Design the fixed foot of a large robot arm; 400 a year. The datum is the upright turning axis at the mounting plane, x forward.

- Mounting: eight M24 bolts at (±400, ±290) and (±290, ±400), with holes for 20 mm pins at (±345, ±345).
- Reducer: its 524 mm flange rests at z = 235. Its 456 mm body goes down to z = 207, and its gears, in oil, to z = 189 within radius 197. Sixteen M12 threads on a 492 mm circle face down.
- Cable tube: 105 mm, on the axis, with a 144 mm flange below the oil, held at z = 158 by four M6 screws on a 130 mm circle.
- Connector box: upright face at x = −470, with a 70 mm cable hole at z = 135, four M8 screws at y = ±65, z = 107 and 163, and an M6 earth screw at y = 80, z = 135.
- Conical cover: inner radius 448 at z = 90, leaning in 9°; eight M6 screws at z = 106.
- Two stop buffers, M10, 75 mm long, their heads at ±148°, radius 355 and z = 277.5. Each pushes tangentially with 90 kN.
- Oil drain: an M12 × 1 coupling, from below at (−120, 110).
- Zeroing: with the arm at 0°, a feeler under the turning column stands over a conical notch at 130°, radius 352 and z = 328.

Allow 49 kN m of tilt. Dust and spray reach the outside.

The foot must carry tilt from a 492 mm screw circle out to bolts 800 mm apart, hold oil and let cables in from behind. A sand casting in ductile iron does this in one piece; a weldment would need many oil-tight seams.

A pedestal with a 16 mm wall stands inside a foot of 530 mm radius, which is 40 mm thick at its bolts and flattened to 472 mm at both sides. The arm turns, so the 49 kN m can also tip the foot straight over one bolt, 0.494 m from the axis, and the bolt opposite then pulls about 49,000 × 0.494 / 0.976 = 25 kN.

The underside is open, so one large core forms it and the reducer's screws go in from below. Under the gears, the sump's floor at z = 176 leaves them 13 mm. A tunnel brings the cables from the box.

A stop twists the base with 90 kN × 0.355 m = 32 kN m. Each buffer therefore has its own post, tied to the pedestal by two 16 mm webs. The cover touches only raised lands at its screws. Sole and reducer seat are milled.

The model, in CadQuery:

```python
"""Base."""

import math
import cadquery as cq

A1_LIMITS = (-185, 185)
PITCH = {4: 0.7, 5: 0.8, 6: 1, 8: 1.25, 10: 1.5, 12: 1.75, 16: 2, 20: 2.5, 24: 3}
CLEAR = {4: 4.5, 5: 5.5, 6: 6.6, 8: 9, 10: 11, 12: 13.5, 16: 17.5, 20: 22, 24: 26}
STOCK = 4
LEAD_IN = 0.8
CENTRE = [(0, 0)]
TOOLING_D = 8


def at_x(x, way=1, y=0, z=0):
    """A plane square to X that faces `way`; its first axis is Y."""
    return cq.Plane((x, y, z), (0, 1, 0), (way, 0, 0))


def at_y(y, way=1, x=0, z=0):
    """A plane square to Y that faces `way`; its first axis is X."""
    return cq.Plane((x, y, z), (1, 0, 0), (0, way, 0))


def at_z(z, way=1, x=0, y=0):
    """A plane square to Z that faces `way`; its first axis is X."""
    return cq.Plane((x, y, z), (1, 0, 0), (0, 0, way))


def about_z(angle):
    return cq.Location((0, 0, 0), (0, 0, 1), angle)


def polar(r, angle, about=(0, 0)):
    return about[0] + r * math.cos(math.radians(angle)), about[1] + r * math.sin(math.radians(angle))


def ring(r, count, start=0):
    return [polar(r, start + 360 * k / count) for k in range(count)]


def grid(dx, dy, about=(0, 0)):
    return [(about[0] + i * dx / 2, about[1] + j * dy / 2) for i in ((-1, 1) if dx else (0,)) for j in ((-1, 1) if dy else (0,))]


def spun(profile, angle=360):
    """An (r, z) outline revolved about Z."""
    return cq.Workplane("XZ").polyline(profile).close().revolve(angle, (0, 0), (0, 1))


def rounded_rectangle(w, h, r):
    return cq.Sketch().rect(w, h).vertices().fillet(r).reset()


def pad(plane, w, h, r, z0, z1, draft=2):
    """A rounded rectangle that is w x h at z1 and widens toward z0 by the draft."""
    grow = abs(z1 - z0) * math.tan(math.radians(draft))
    wide = rounded_rectangle(w + 2 * grow, h + 2 * grow, r + grow).moved(cq.Location((0, 0, z0)))
    narrow = rounded_rectangle(w, h, r).moved(cq.Location((0, 0, z1)))
    return cq.Workplane(plane).placeSketch(wide, narrow).loft(ruled=True)


def faced(plane, d, above=STOCK + 1, spots=CENTRE):
    """Round faces on the plane."""
    return cq.Workplane(plane).pushPoints(spots).circle(d / 2).extrude(above + 0.2)


def flat(plane, w, h, above=STOCK + 1, corner=12):
    """A face or slot, w x h with round corners, whose floor is the plane."""
    return cq.Workplane(plane).placeSketch(rounded_rectangle(w, h, corner)).extrude(above + 0.2)


def sunk(plane, spots, profile):
    """An (r, z) outline, revolved about the plane's normal at each spot."""
    tool = spun(profile).val()
    return cq.Workplane(plane).pushPoints(spots).eachpoint(lambda loc: tool.moved(loc), True)


def bored(plane, d, depth):
    """A seat, H7, with its lead-in."""
    r = d / 2
    return sunk(plane, CENTRE, [(0, 0.2), (r + LEAD_IN + 0.2, 0.2), (r, -LEAD_IN), (r, -depth), (0, -depth)])


def drill_point(d, deep):
    return [(d / 2, -deep), (0, -deep - d / 2 / math.tan(math.radians(70)))]


def drilled(plane, spots, d, depth):
    return sunk(plane, spots, [(0, 0.2), (d / 2, 0.2), *drill_point(d, depth)])


def stepped(plane, spots, size, depth, d, deep):
    """A hole of full size to the depth, with the rest of its pilot hole below."""
    return sunk(plane, spots, [(0, 0.2), (size / 2, 0.2), (size / 2, -depth), (d / 2, -depth), *drill_point(d, deep)])


def reamed(plane, spots, d, depth):
    return stepped(plane, spots, d, depth, d - 0.15, depth + 1)


def tapped(plane, spots, m, depth, pitch=0):
    pitch = pitch or PITCH[m]
    return stepped(plane, spots, m, depth, round(m - pitch + 0.01, 1), depth + 2 * pitch)


RV1_BODY, RV1_FLANGE_Z, RV1_CASE_HOLES = 456, (70, 100), ring(246, 16, 11.25)
GAUGE_GAP = 22
BUFFER_LENGTH, BUFFER_M, BUFFER_STUD, OVERRUN = 75, 10, 12, 1

FOOT_R, FOOT_FLAT, FOOT_T = 530, 472, 40
BASE_BOLTS = grid(800, 580) + grid(580, 800)
BASE_PINS = grid(690, 690)
A1_FACE = 335
PEDESTAL_Z, PEDESTAL_CEILING, SUMP_Z = A1_FACE - RV1_FLANGE_Z[1], 190, 176
DRUM_Z = 90
DRUM_R = 448
DRUM_LEAN = 9
DRUM_PLAY = 0.3
DRUM_SCREW_Z, DRUM_SCREW_ANGLES = 106, [22.5 + 45 * k for k in range(8)]
DRUM_SEAT, DRUM_LAND = (DRUM_Z - 0.5, 120), 1.5  # the drum, which is the conical cover, lies on a raised land at each screw
TUNNEL_X, TUNNEL_W, TUNNEL_TOP, TUNNEL_HOLE_Z, TUNNEL_HOLE = -470, 190, 192, 135, 70
TUBE_D = 105
TUBE_SCREWS = ring(65, 4, 45)
BOX_SCREWS, EARTH_SCREW, SUMP_DRAIN = grid(130, 56), [(80, 0)], at_z(SUMP_Z - 16, -1, -120, 110)


def drum_r(z):
    """The drum's inside radius."""
    return DRUM_R - (z - DRUM_Z) * math.tan(math.radians(DRUM_LEAN))


def on_drum(angle, z, out=0):
    """A plane that faces outward, so far outside the drum's inner face."""
    return cq.Plane(about_z(angle) * cq.Location((drum_r(z), 0, z), (0, 1, 0), 90 - DRUM_LEAN) * cq.Location((0, 0, out)))


STOP_RING_Z, STOP_RING_T, STOP_R, STOP_ARM, DOG_ANGLE = A1_FACE - RV1_FLANGE_Z[0], 25, 355, 9, 8  # a dog under the turning column drags a loose ring by its arm until that meets a buffer; arm and dog reach so many degrees to each side
STOP_SWING = A1_LIMITS[1] + OVERRUN - 180 + STOP_ARM + DOG_ANGLE
A1_BUFFERS = [
    cq.Plane(about_z(180 + side * (STOP_SWING + STOP_ARM)) * cq.Location(at_y(side * BUFFER_LENGTH, -side, STOP_R, STOP_RING_Z + STOP_RING_T / 2)))
    for side in (1, -1)
]
STOP_POST, STOP_POST_R, STOP_POST_ANGLE, STOP_POST_TOP, POST_WEB, POST_WEB_TOP = (58, 110), 362, 130, 300, 16, 230
A1_GAUGE_AT, A1_GAUGE_Z = polar(352, STOP_POST_ANGLE), 350
A1_NOTCH_Z = A1_GAUGE_Z - GAUGE_GAP
A1_NOTCH = at_z(A1_NOTCH_Z, 1, *A1_GAUGE_AT)
FRONT_BOSS = at_z(80, 1, 492)  # for accessories
BASE_CUTS = {
    "tooling holes": drilled(at_z(74), [polar(380, side * a) for side in (1, -1) for a in (15, 60, 105, 150)], TOOLING_D, 20),  # they hold the casting on the mill, and drain the tray
    "sole": faced(at_z(0, -1), 2 * FOOT_R + 10),
    "gate": flat(at_z(30, -1, 0, -FOOT_FLAT - 13), 110, 30, 36),
    "case screw seats": faced(at_z(PEDESTAL_CEILING, -1), 24, 5, RV1_CASE_HOLES),
    "cable tube face": faced(at_z(SUMP_Z - 18, -1), 172),
    "cable tube seat": bored(at_z(SUMP_Z - 18, -1), TUBE_D, 20),
    "cable tube screws": tapped(at_z(SUMP_Z - 18, -1), TUBE_SCREWS, 6, 12),
    "reducer face": faced(at_z(PEDESTAL_Z), 594),
    "reducer seat": bored(at_z(PEDESTAL_Z), RV1_BODY, 30),
    "case screws": drilled(at_z(PEDESTAL_Z), RV1_CASE_HOLES, CLEAR[12], 47),
    "bolt seats": faced(at_z(FOOT_T), 46, 12, BASE_BOLTS),
    "bolt holes": drilled(at_z(FOOT_T), BASE_BOLTS, CLEAR[24], FOOT_T + 1),
    "pin holes": reamed(at_z(0, -1), BASE_PINS, 20, FOOT_T + 4),
    "box screws": tapped(at_x(TUNNEL_X, -1, z=TUNNEL_HOLE_Z), BOX_SCREWS, 8, 24),
    "earth screw": tapped(at_x(TUNNEL_X, -1, z=TUNNEL_HOLE_Z), EARTH_SCREW, 6, 14),
    "sump drain": tapped(SUMP_DRAIN, CENTRE, 12, 18, 1),
    "gauge face": faced(A1_NOTCH, 30),
    "A1 notch": drilled(A1_NOTCH, CENTRE, 6, 0.3),  # the conical reference notch, which lies under the column's zeroing feeler with the arm at 0 degrees
    **{f"buffer {k}": tapped(plane, CENTRE, BUFFER_M, BUFFER_STUD + 2.5) for k, plane in enumerate(A1_BUFFERS, 1)},
    "accessory hole": tapped(FRONT_BOSS, CENTRE, 10, 18),
    **{f"drum screw {a}": tapped(on_drum(a, DRUM_SCREW_Z, -DRUM_PLAY), CENTRE, 6, 12) for a in DRUM_SCREW_ANGLES},
}


def stop_post(side, buffer):
    """It stands in the tray, tied to the pedestal by two webs; the face that carries the buffer is upright."""
    angle = -side * STOP_POST_ANGLE
    post = pad(at_z(0, 1, STOP_POST_R), *STOP_POST, 6, 70, STOP_POST_TOP, 1.2).rotate((0, 0, 0), (0, 0, 1), angle)
    post = post.cut(pad(buffer, 160, 60, 1, 0, 60, 0))
    for spot in grid(0, 76, (STOP_POST_R - 50, 0)):
        web = pad(at_z(0, 1, *spot), 60, POST_WEB, 2, 70, POST_WEB_TOP, 1.2)
        post = post.union(web.rotate((0, 0, 0), (0, 0, 1), angle))
    return post


def cast_base():
    """Foot, pedestal and the tray between them, with cable tunnel and stop posts, open below."""
    top = PEDESTAL_Z + STOCK
    base = spun([
        (456, -STOCK), (FOOT_R, -STOCK), (FOOT_R - 2, 34), (462, DRUM_SEAT[0]),
        *((drum_r(z) - DRUM_PLAY - DRUM_LAND, z) for z in DRUM_SEAT), (424, DRUM_SEAT[1]), (420, 74),
        (296, 74), (290, top), (224, top), (223, 209), (206, 209), (204, SUMP_Z), (48, SUMP_Z),
        (49, SUMP_Z - 22), (76, SUMP_Z - 22), (86, SUMP_Z - 16), (220, SUMP_Z - 16),
        (226, PEDESTAL_CEILING - 3), (275, PEDESTAL_CEILING - 3), (281, 58), (430, 58), (452, 46),
    ])
    inner = (420, 296, 281, 430, 452, 220, 204, FOOT_R - 2)
    base = base.edges("%CIRCLE").filter(lambda e: round(e.radius()) in inner).fillet(6)

    land = spun([(drum_r(z) - DRUM_PLAY - back, z) for z, back in zip(DRUM_SEAT + DRUM_SEAT[::-1], (0, 0, 5, 5))], 4)
    for a in DRUM_SCREW_ANGLES:
        base = base.union(land.rotate((0, 0, 0), (0, 0, 1), a - 2))

    tunnel = pad(at_z(0, x=TUNNEL_X + 118), 244, TUNNEL_W, 20, 60, TUNNEL_TOP)
    base = base.union(tunnel.cut(cq.Workplane("XY").circle(570 / 2).extrude(top)))

    for side, buffer in zip((1, -1), A1_BUFFERS):
        base = base.union(stop_post(side, buffer))

    gauge_boss = cq.Solid.makeCone(12, 9, A1_NOTCH_Z + STOCK - (STOP_POST_TOP - 2), cq.Vector(*A1_GAUGE_AT, STOP_POST_TOP - 2))
    front_boss = cq.Solid.makeCone(30, 12, 42, FRONT_BOSS.origin - cq.Vector(0, 0, 42))
    base = base.union(gauge_boss).union(front_boss)

    base = (
        base
        .cut(cq.Workplane("XY", origin=(-600, -160, 84)).box(TUNNEL_X + 600, 320, 216, centered=False))
        .cut(cq.Workplane(at_x(TUNNEL_X, 1, z=TUNNEL_HOLE_Z)).circle(TUNNEL_HOLE / 2).extrude(40))
        .cut(pad(at_z(0, x=TUNNEL_X + 121), 198, TUNNEL_W - 32, 12, -10, TUNNEL_TOP - 16))
    )

    bolt_flat = pad(at_z(FOOT_T + 2, 1, 545), 160, 225, 25, 54, 0, 12)  # flats for the bolts
    for a in range(45, 360, 90):
        base = base.cut(bolt_flat.rotate((0, 0, 0), (0, 0, 1), a))

    for side in (1, -1):
        outline = [(side * FOOT_FLAT, -10), (side * 600, -10), (side * 600, 100), (side * (FOOT_FLAT - 4), 100)]
        base = base.cut(cq.Workplane("YZ").polyline(outline).close().extrude(400, both=True))
    return base


base = cast_base()
for tool in BASE_CUTS.values():
    base = base.cut(tool)

result = base
```
